Please design the rear housing of a delivery robot's head, which staff touch all day. Datum: the middle of the touch screen, on the housing's back face.

The screen module, 166 × 100 mm with a flange 190 mm wide, sits inside, shows 156 × 88 mm, and has screw holes at ±90 across and ±40 up. Four M4 tie rods from the head's inner frame end behind the back at ±142, ±38. A stop button for a 16 mm hole goes 157 mm to the robot's left, and 36 mm speakers sit at ±118. In front, the housing meets a bezel 444 mm wide, 192 mm high, with 60 mm corners. That joint leans back 16° and lies 146 mm ahead of the datum at mid-height, 10 mm up.

A beam, 50 × 16 mm, runs through from side to side, 87 mm ahead and 60 mm down, with a cable behind it. Its four screws, at ±166, 18 mm to each side of its middle, are driven from below. A camera looks up 98 mm ahead. 2,000 a year.

The housing is a deep bowl, so its shape has to release from a mould. From the 444 × 192 mm rim it closes in to a flat back of 400 × 136.5 mm, which gives generous draft, and the parting leans with the 16° joint. Grey ABS with a 3 mm wall needs no paint.

Screen opening, stop-button hole, tie-rod holes and five speaker slots a side all lie in the back and draw with the mould. Four 6 mm bosses take the screen's screws. The tie-rod screws clamp the back to the inner frame, which takes the push of a hand on the button.

Slides form the side openings. The beam's port is 76 × 18 mm: 1 mm above and below the beam, and 20 mm behind it for the cable. The same slides make the vents and a microphone port.

Five holes run across both directions: one of 14 mm for the camera, and four of 10 mm below for the driver. They're drilled in a jig, which spares the mould two more slides.

The part in CadQuery (millimetres):

```python
"""Head shell. The origin lies on the floor under the robot; the middle of the touch screen, on the back face, is at (0, 142, 1140). The front is -y, +x is the robot's left."""

import math
import cadquery as cq

SIDES = (1, -1)
WALL = 3  # moulded covers
DRAFT = 1
CLEAR = {2: 2.4, 3: 3.4, 4: 4.5, 5: 5.5, 6: 6.6, 8: 9}  # clearance holes
PIN_DRAFT = 0.6
SMALL_BOSS_D, SMALL_PILOT_D = 6, 2.35  # for 2.9 thread-forming screws
UPRIGHT_LEAN, UPRIGHT_Y, UPRIGHT_FOOT, UPRIGHT_TOP = 8, -81, 112, 1088
BEAM_H = 16
HEAD_W, HEAD_H, HEAD_R, HEAD_Z = 444, 192, 60, 1150
FACE_Y, FACE_LEAN, BEZEL_DEPTH, HEAD_BACK = -50, 16, 46, 142
BACK_OUTLINE = (400, 142, 40, 0, -4)  # the flat of the head's back: width, height, radius, offsets; skull lowers it by cos 16°, to a height of 136.5
SKULL_ROWS = [(0, 0), (0.4, 0.13), (0.8, 0.52), (1, 1)]
BACK_Z = 1140  # middle of the touch screen
TIE_RODS = [(s * 142, BACK_Z + k * 38) for s in SIDES for k in SIDES]
SCREEN_SCREWS = [(s * 90, BACK_Z + k * 40) for s in SIDES for k in SIDES]
SPEAKER_X, STOP_X = 118, 157
CEILING_Y = 44
MIC_AT, PINHOLE_AT = (34, 1158), (118, 1160)
HEAD_VENTS = [(108, 1184), (108, 1191)]
HEAD_SEAM_Z, HEAD_SEAM_W, HEAD_SEAM_DEPTH = 1148, 1.2, 0.6  # the seam along each side is a groove
NECK_GAP = (24, 100, 1071, 1089)  # y and z of the port for beam and cable
BEAM_ROWS, HEAD_SCREW_X = 36, 166  # the head is screwed to its beam in two rows


def tan(degrees):
    return math.tan(math.radians(degrees))


def across(x):
    """The plane at x, drawn in y and z."""
    return cq.Plane.named("YZ", (x, 0, 0))


def facing(y):
    """The plane at y, drawn in x and z."""
    return cq.Plane.named("XZ", (0, y, 0))


def oblong(plane, w, h, r, u=0, v=0):
    """A rectangle with rounded corners, its middle at (u, v)."""
    a, b, m = w / 2, h / 2, r * (1 - math.sqrt(0.5))
    return (
        cq.Workplane(plane)
        .moveTo(u - a, v - b + r)
        .threePointArc((u - a + m, v - b + m), (u - a + r, v - b))
        .lineTo(u + a - r, v - b)
        .threePointArc((u + a - m, v - b + m), (u + a, v - b + r))
        .lineTo(u + a, v + b - r)
        .threePointArc((u + a - m, v + b - m), (u + a - r, v + b))
        .lineTo(u - a + r, v + b)
        .threePointArc((u - a + m, v + b - m), (u - a, v + b - r))
        .close()
    )


def rod(at, way, d, length, draft):
    """A round boss, pin or hole from a point; with draft it narrows on its way."""
    return cq.Solid.makeCone(d / 2, d / 2 - length * tan(draft), length, cq.Vector(*at), cq.Vector(*way))


def side_port(side, x, length, w, h, r, y, z):
    """An oblong port that widens outward from x."""
    grow = length * tan(PIN_DRAFT)
    inner = oblong(across(side * x), w, h, r, y, z).val()
    outer = oblong(across(side * (x + length)), w + 2 * grow, h + 2 * grow, r + grow, y, z).val()
    return cq.Solid.makeLoft([inner, outer], True)


def upright_y(z):
    """The y, at a height, of the middle of the leaning uprights that carry the beam."""
    return UPRIGHT_Y + (z - UPRIGHT_FOOT) * tan(UPRIGHT_LEAN)


def skull(wall):
    """The head behind its seam; a row says how far it has risen and closed in."""
    lean = math.radians(FACE_LEAN)
    front, back = FACE_Y + BEZEL_DEPTH - abs(wall) / 6, HEAD_BACK - wall
    foot, top = cq.Vector(0, -math.cos(lean), math.sin(lean)), cq.Vector(0, -1, 0)
    w, h, r, u, v = BACK_OUTLINE
    rim = (HEAD_W - 2 * wall, HEAD_H / math.cos(lean) - 2 * wall, HEAD_R - wall, 0, 0)
    crown = (w - 1.4 * wall, h - 1.4 * wall, r - 0.7 * wall, u, v)
    wires = []
    for rise, close in SKULL_ROWS:
        plane = cq.Plane((0, front + (back - front) * rise, HEAD_Z), (1, 0, 0), foot + (top - foot) * rise)
        upright = foot.dot(top) / plane.zDir.dot(top)  # a section that leans less is as much lower
        w, h, r, u, v = [p + (q - p) * close for p, q in zip(rim, crown)]
        wires.append(oblong(plane, w, h * upright, r, u, v * upright).val())
    return cq.Solid.makeLoft(wires)


seams = (
    cq.Workplane("XY", origin=(0, (FACE_Y + HEAD_BACK + 1) / 2, HEAD_SEAM_Z))
    .pushPoints([(s * (190 + HEAD_W) / 2, 0) for s in SIDES])
    .box(HEAD_W - 190, HEAD_BACK + 1 - FACE_Y, HEAD_SEAM_W)
    .cut(skull(HEAD_SEAM_DEPTH))
)

# the room that the core leaves, around the bosses for the screen's screws
inside = HEAD_BACK - WALL
room = cq.Workplane(obj=skull(WALL))
for x, z in SCREEN_SCREWS:
    room = room.cut(rod((x, inside - 9, z), (0, 1, 0), SMALL_BOSS_D, 10, -DRAFT))

shell = cq.Workplane(obj=skull(0)).cut(seams).cut(room)
for x, z in SCREEN_SCREWS:
    shell = shell.cut(rod((x, inside - 9, z), (0, 1, 0), SMALL_PILOT_D, 8.8, PIN_DRAFT))

# back face
back = facing(HEAD_BACK)
shell = shell.cut(oblong(back, 156, 88, 2, 0, BACK_Z).extrude(5))  # touch screen
shell = shell.cut(cq.Workplane(back).pushPoints(TIE_RODS).circle(CLEAR[4] / 2).extrude(5))
shell = shell.cut(cq.Workplane(back).center(STOP_X, BACK_Z).circle(16.2 / 2).extrude(5))
for s in SIDES:
    for k in range(-2, 3):
        shell = shell.cut(oblong(back, 28 - 3 * k * k, 2.5, 1, s * SPEAKER_X, BACK_Z + 6 * k).extrude(5))

# each side: the way for beam and cables, a microphone port, a pinhole and two vents
y0, y1, z0, z1 = NECK_GAP
for side in SIDES:
    shell = shell.cut(side_port(side, 165, 110, y1 - y0, z1 - z0, 2, (y0 + y1) / 2, (z0 + z1) / 2))
    shell = shell.cut(rod((side * 205, *MIC_AT), (side, 0, 0), 7, 70, -DRAFT))
    shell = shell.cut(rod((side * 200, *PINHOLE_AT), (side, 0, 0), 4, 70, -DRAFT))
    for y, z in HEAD_VENTS:
        shell = shell.cut(side_port(side, 195, 70, 16, 3, 1.2, y, z))

# ceiling camera's window and the four holes that reach the head screws
window = cq.Workplane("XY", origin=(0, CEILING_Y, HEAD_Z + HEAD_H / 2)).circle(14 / 2).extrude(-16)
head_screws = (
    cq.Workplane("XY", origin=(0, upright_y(UPRIGHT_TOP - BEAM_H / 2), HEAD_Z - HEAD_H / 2))
    .rarray(2 * HEAD_SCREW_X, BEAM_ROWS, 2, 2)
    .circle(10 / 2)
    .extrude(14)
)

result = shell.cut(window).cut(head_screws)
```
